A plastic housing with the drone's main battery bars, at up to 76 V, is open at the rear, where it is screwed to an aluminium beam; this part shuts that opening against spray and keeps live metal off the beam. Measured from the housing's centre line and the arm axis, the housing is 100 mm wide from z = -88 to 85 and 108 mm wide from 74 to 96, with M4 screws through ears at x = ±58, z = -78 and -25, and cables leaving at both sides between z = -18 and 35. Screw heads of one pole end 1.2 mm inside the opening, a fuse holder's cap of 32 × 22 mm at z = 63 must stay within reach from behind, and 1,000 are needed a year.

With live screw heads 1.2 mm away, a metal plate is out of the question. I use 2 mm flame-retardant polycarbonate sheet, which insulates and doesn't shatter when the screws clamp it against the beam.

The part is flat, so a steel-rule die cuts outline, holes and window in one stroke; an injection mould would cost far more and add nothing. The outline follows the housing: 130 mm wide at the foot to take in the four ears, 100 mm beside the cable exits, and 108 mm at the top. Its corners have 4 mm radii.

The four holes are 4.5 mm, so the housing's own screws hold the plate too. A window of 32.6 × 22.6 mm leaves 0.3 mm round the fuse cap. The plate is set in sealant, which fills that gap and the joint to the housing, so no groove or gasket is needed.

The model, in CadQuery:

```python
"""Tower back. Set in sealant, it shuts the housing and insulates it from the rear beam.
Here y is the height from the arm axis, the brief's z; the housing lies on the face z = 0, the beam on z = -2."""

import cadquery as cq

SIDES = (1, -1)
TOWER_HALF = 50
TOWER_Z = (-88, 85)
TOWER_BACK_T = 2
HOOD_HALF = 54
HOOD_Z = (74, 96)
TOWER_EARS = [(s * 58, z) for s in SIDES for z in (-78, -25)]
FUSE_Z = 63
FUSE_SIZE = (32, 22)


def across(half):
    """An outline from its half at +x."""
    return [*half, *((-x, y) for x, y in reversed(half))]


TOWER_BACK = across([(65, TOWER_Z[0]), (65, -16), (TOWER_HALF, -4), (TOWER_HALF, HOOD_Z[0] - 6), (HOOD_HALF, HOOD_Z[0]), (HOOD_HALF, HOOD_Z[1])])

fuse_window = (
    cq.Workplane("XY")
    .center(0, FUSE_Z)
    .rect(FUSE_SIZE[0] + 2 * 0.3, FUSE_SIZE[1] + 2 * 0.3)
    .extrude(-TOWER_BACK_T)
    .edges("|Z")
    .fillet(2)
)

back = (
    cq.Workplane("XY")
    .polyline(TOWER_BACK)
    .close()
    .extrude(-TOWER_BACK_T)
    .edges("|Z")
    .fillet(4)
    .cut(fuse_window)
    .pushPoints(TOWER_EARS)
    .hole(4.5)
)

result = back
```
